This contact joins a pad on the upper face of an SFP module's card to a plated hole in the board, and 1,000,000 are needed a year. From the connector's rear cover (x) and the cage's roof (z), the card is 1.0 ±0.1 thick, centred on z = 6.3 and ends at x = 16.9, and the hole, 0.46 ±0.05 in a board at least 1.6 thick, is at x = 2.1 with the board's face at z = 24.2; plastic holds the contact behind x = 12.7, and ahead of that it moves in a 0.36 wide groove up to 1.45 off the card's middle. It must press with 0.3 to 1.2 N, last 100 matings, carry 0.5 A with at most 35 milliohm, and match the length of a neighbour that leads to a hole 1.45 further forward.

Cut flat from 0.2 phosphor bronze, the contact has its right angle in the outline and needs no bend. The groove leaves it 0.08 a side. Gold on the beam serves the matings, tin the tail.

The beam is 7.2 long and tapers from 0.6 to 0.26, which keeps the stress nearly even. A centred card lifts it 0.38: 0.64 N at about 1.7 N/mm, and 390 MPa. Cards off centre give about 0.35 to 0.8 N.

The run is 0.6 wide, so the whole path has about 30 milliohm, with 5 left for the contact faces. Near the board it jogs 0.6 rearward. A neighbour that jogs as far forward has the same length.

The tail is an eye 0.56 wide, which closes into the 0.46 hole and stays pressed on its wall. Its tip narrows to 0.16 to find the hole.

The part in CadQuery (millimetres):

```python
"""Contact A1."""

import cadquery as cq

T = 0.25
PORT_H = 8.95
L = 61.2
H = 24.2
DECK = T + PORT_H
WALL = 0.8
HOUSING_FACE = L - 47.7
CARD_ZS = (DECK - 2.9, H - DECK + 2.9)  # middle of each module's card, SFF-8432
STAGGER = 0.4
WAFER_FRONT = HOUSING_FACE - WALL
ROWS = [(card, side) for card in CARD_ZS for side in (-1, 1)]  # the four rows of beams, from roof to board
TAIL_X, TAIL_PITCH, TAIL_H, TAIL_NECK, TAIL_BULGE = 2.1, 1.45, 2.1, 0.34, 1.05
TAIL_SIDE = ((TAIL_NECK / 2, 0), (TAIL_NECK / 2, 0.35), (0.33, TAIL_BULGE, 1.8), (0.13, 1.85), (0.08, TAIL_H))  # for plated holes of 0.46 +-0.05
TAIL_EYE = ((0, 0.22, 0.03), (0.16, TAIL_BULGE, 1.7), (0, 1.8, 0.03), (-0.16, TAIL_BULGE, 1.7))  # it spans all that is wider than the hole
CONTACT_T, TRACE_W, KNEE_R = 0.2, 0.6, 0.25  # in C51100 bronze the longest contact has 30 milliohm
JOG_Z = 22.3  # a pair runs side by side down to here, then parts evenly toward its tails: both are of one length
BEAM_ROOT = 0.6  # off the card's middle, as are the beam's corners; the card spreads each beam by 0.38, and by 0.2 at least
BEAM = ((18.7, 0.6, 0.5), (19.9, 0.05, 0.6), (21.0, 0.62, 0.1), (20.9, 0.82, 0.1), (19.9, 0.34, 0.3), (18.75, 0.86, 0.8), (16.3, 1.03))


def outline(*corners):
    """A face through corners (u, v) or (u, v, radius)."""
    points = [cq.Vector(round(c[0], 6), round(c[1], 6)) for c in corners]
    face = cq.Sketch().face(cq.Wire.makePolygon(points, close=True))
    for u, v, r in [c for c in corners if sum(c[2:])]:
        face = face.vertices(cq.selectors.NearestToPointSelector((u, v, 0))).fillet(r).reset()
    return face


def symmetric(side):
    return outline(*side, *[(-u, *rest) for u, *rest in reversed(side)])


def bent(t, *corners):
    """The section of a sheet along its centre line; each bend is (u, v, inside radius)."""
    points = [cq.Vector(c[0], c[1]) for c in corners]
    runs = [(b - a).normalized() for a, b in zip(points, points[1:])]
    normals = [cq.Vector(-d.y, d.x) for d in runs]
    left, right = [], []
    for point, corner, n, m in zip(points, corners, [normals[0], *normals], [*normals, normals[-1]]):
        shift, turn = (n + m) * (t / 2 / (1 + n.dot(m))), n.cross(m).z
        left.append((point.x + shift.x, point.y + shift.y, *[r + t * (turn < 0) for r in corner[2:]]))
        right.append((point.x - shift.x, point.y - shift.y, *[r + t * (turn > 0) for r in corner[2:]]))
    return outline(*left, *reversed(right))


def row_y(row):
    """How far a row's contact lies off the middle of its wafer."""
    return STAGGER / 2 * (-1) ** row


def tail_x(row, kind):
    return TAIL_X + (2 * row + kind) * TAIL_PITCH


def knee(row):
    """Where a row's contacts turn from the card toward the board."""
    z, side = ROWS[row]
    return tail_x(row, 0) + TAIL_PITCH / 2, z + side * (BEAM_ROOT + TRACE_W / 2)


def embedded(row, kind, play=0):
    """The outline of a contact inside its wafer."""
    (x, z), r, jog = knee(row), KNEE_R - play, (TAIL_PITCH + TAIL_NECK - TRACE_W) / 2
    foot = x - (-1) ** kind * jog
    return bent(TRACE_W + 2 * play, (WAFER_FRONT, z), (x, z, r), (x, JOG_Z, r), (foot, JOG_Z + jog, r), (foot, H))


row = 0
kind = 0

z, side = ROWS[row]
beam = (WAFER_FRONT, BEAM_ROOT), *BEAM, (WAFER_FRONT, BEAM_ROOT + TRACE_W)
sheet = cq.Workplane("XZ", origin=(0, row_y(row), 0))
tail_sheet = cq.Workplane("XZ", origin=(tail_x(row, kind), row_y(row), H))

tail = (
    tail_sheet.placeSketch(symmetric(TAIL_SIDE))
    .extrude(CONTACT_T / 2, both=True)
    .cut(tail_sheet.placeSketch(outline(*TAIL_EYE)).extrude(CONTACT_T / 2, both=True))
)
contact = (
    sheet.placeSketch(outline(*[(u, z + side * v, *r) for u, v, *r in beam]))
    .extrude(CONTACT_T / 2, both=True)
    .union(sheet.placeSketch(embedded(row, kind)).extrude(CONTACT_T / 2, both=True))
    .union(tail)
)

result = contact
```
